The main legs of a 150 kg unmanned aircraft are bolted up to a metal plate inside its belly, with a thin plastic shell between them that must carry none of the load. Design the piece that goes round each M8 bolt and passes the load through. The plate's underside is 19.5 mm above the leg's top face, and the shell has a 20 mm hole at each bolt. In a 3 g landing the worst of these pieces is pressed with 11 kN, on top of the bolt's own tension. It sees rain and runway dirt. There are eight to an aircraft, so 520 a year.

A plain ring does this. Its length is the 19.5 mm between plate and leg, and its bore is 9 mm, the normal clearance for M8. I make it 18 mm outside, which leaves 1 mm all round in the shell's 20 mm hole, so the plastic stays unloaded.

Between the broken edges the end face has 174 mm² of metal, so 11 kN gives 63 MPa. Aluminium 6061-T6 yields at about 276 MPa, which leaves room for the bolt's tension; steel would only add weight.

The rings are turned from bar and parted off, so both ends come out square to the bore. The outer edges are broken by 0.3 mm, and the ring is anodised against the wet.

CAD program (CadQuery, mm):

```python
"""Leg spacer. Carries the leg's load through the belly, clear of the shell."""

import cadquery as cq

CLEAR = {3: 3.4, 4: 4.5, 5: 5.5, 6: 6.6, 8: 9}  # ISO 273 clearance holes
LEG_T = 15
LEG_Z = 521
SPACER_D = 18
HARDPOINT_Z = 548


def ring(outside, bore, length, edge=0.3):
    """Corners of a plain ring with broken outer edges."""
    r = outside / 2
    return [(bore / 2, 0), (r - edge, 0), (r, edge), (r, length - edge), (r - edge, length), (bore / 2, length)]


profile = ring(SPACER_D, CLEAR[8], HARDPOINT_Z - LEG_Z - LEG_T / 2)

result = cq.Workplane("XZ").polyline(profile).close().revolve(360, (0, 0), (0, 1))
```
